The water tanks of a window cleaning robot are filled through a hole in their clear lid. This part closes it. Datum: the hole's axis, at the floor of the recess round it.
- The hole is 10 mm across, with a small lead-in; its neck is 3 mm long and open behind.
- The recess is 0.8 mm deep. It is 18.8 mm across round the hole and tapers to a tip of 3.2 mm radius, centred 15.3 mm away.
- Watertight at 1 kPa, in any position of the robot.
- It must not work loose while the robot is carried or shipped, yet a wet hand opens it without a tool.
- It is opened at each filling, and lies in sun and clean water.
- Each robot has two tanks, so 120,000 a year.

Sealing a plain moulded hole again and again calls for a part that gives: silicone, compression moulded in one piece.

The hollow stem is 10.6 mm across with a 1.6 mm wall. In the 10 mm hole the stem is squeezed by 0.6 mm, or 6 %, which seals along the neck. Being hollow, it can also fold inward as it is pushed in. A bead of 11 mm sits 3.5 mm down, just behind the 3 mm neck, and keeps the plug from creeping out. Below it the stem tapers to 9 mm, to find the hole. The bead also strips off the mould without a slide.

The head follows the recess as a drop, 26 mm long and 1.7 mm thick, so it stands 0.9 mm proud. At its tip the recess runs 1.7 mm further: that is where a fingernail gets under. Nothing ties the plug to the lid, so it can be lost.

The model, in CadQuery:

```python
"""Filler plug."""

import math
import cadquery as cq

FILLER_Y = 38.2
FILLER_D = 10
PLUG_D = 18.4
PLUG_TIP_Y = 24.4
PLUG_TIP_D = 6
PLUG_T = 1.7
PLUG_STEM = 4.6


def toward(start, length, angle):
    return start[0] + length * math.cos(math.radians(angle)), start[1] + length * math.sin(math.radians(angle))


def teardrop():
    """The plug's outline about the filler, its tip toward -Y."""
    big, small, apart = PLUG_D / 2, PLUG_TIP_D / 2, FILLER_Y - PLUG_TIP_Y
    angle = -math.degrees(math.asin((big - small) / apart))
    return (
        cq.Workplane("XY")
        .moveTo(*toward((0, 0), big, angle))
        .threePointArc((0, big), toward((0, 0), big, 180 - angle))
        .lineTo(*toward((0, -apart), small, 180 - angle))
        .threePointArc((0, -apart - small), toward((0, -apart), small, angle))
        .close()
    )


stem = FILLER_D / 2 + 0.3
plug = teardrop().extrude(PLUG_T).faces(">Z").edges().fillet(0.9)
plug = plug.union(
    cq.Workplane("XZ")
    .polyline([
        (stem - 1.6, 0),
        (stem, 0),
        (stem, -3.1),
        (stem + 0.2, -3.5),
        (stem - 0.8, -PLUG_STEM),
        (stem - 1.6, -PLUG_STEM),
    ])
    .close()
    .revolve(360, (0, 0, 0), (0, 1, 0))
)

result = plug
```
